Design the seat for a steering servo that stands upright between two steel bulkheads, 152 mm apart, in the welded frame of a delivery robot; 50 are needed a year. Measured from the servo's mounting face and shaft axis, the servo has a 90 mm body above, a 50 mm pilot that reaches 4 mm down, and four M8 threads, 16 mm deep, on a 70 mm circle at 45° to the bulkheads, while a steering crank sweeps 18 mm below the face. The servo weighs 5 kg and twists its seat with up to 200 N m, in either direction. It works against tie rods that run along the bulkheads and act on the crank 145 mm from the shaft axis, beyond one bulkhead.

The twist has to reach both bulkheads, so the seat is a plate that fills the 152 mm between them and is welded at each end. The welds then take a couple of 200 / 0.152 = 1.3 kN. The tie rods also push the seat sideways with 200 / 0.145 = 1.4 kN, half of it on each weld, so the weld on the crank's side takes 2.0 kN.

It is laser-cut from S235, which welds readily to the frame. The width of 106 mm leaves 8 mm beside the servo's body.

The crank limits the thickness. At 6 mm the plate is deeper than the 4 mm pilot, and the 8 mm heads of the M8 screws below it still clear the crank by 4 mm. A 20 mm screw then enters the servo by 14 of its 16 mm.

The central hole is 50.3 mm, so the pilot centres the servo. The four screw holes are 9 mm.

The part in CadQuery (millimetres):

```python
"""Servo shelf. z = 0 is its underside, and the servo's mounting face lies on its top, at z = 6; the bulkheads are at its ends along y."""

import cadquery as cq

SLEEVE_L, SHIM_T = 150, 1  # the bulkheads' gap holds a sleeve of the wheel suspension, with a shim at each end
SERVO_D = 90
SERVO_PILOT_D = 50
SERVO_CIRCLE = 70
BAR_T = 6
BULKHEAD_GAP = SLEEVE_L + 2 * SHIM_T
CLEAR = {3: 3.4, 4: 4.5, 5: 5.5, 6: 6.6, 8: 9, 10: 11, 12: 13}

shelf = (
    cq.Workplane("XY")
    .rect(SERVO_D + 16, BULKHEAD_GAP)
    .extrude(BAR_T)
    .faces(">Z")
    .workplane(origin=(0, 0, BAR_T))
    .hole(SERVO_PILOT_D + 0.3)
    .faces(">Z")
    .workplane(origin=(0, 0, BAR_T))
    .polarArray(SERVO_CIRCLE / 2, 45, 360, 4)
    .hole(CLEAR[8])
)

result = shelf
```
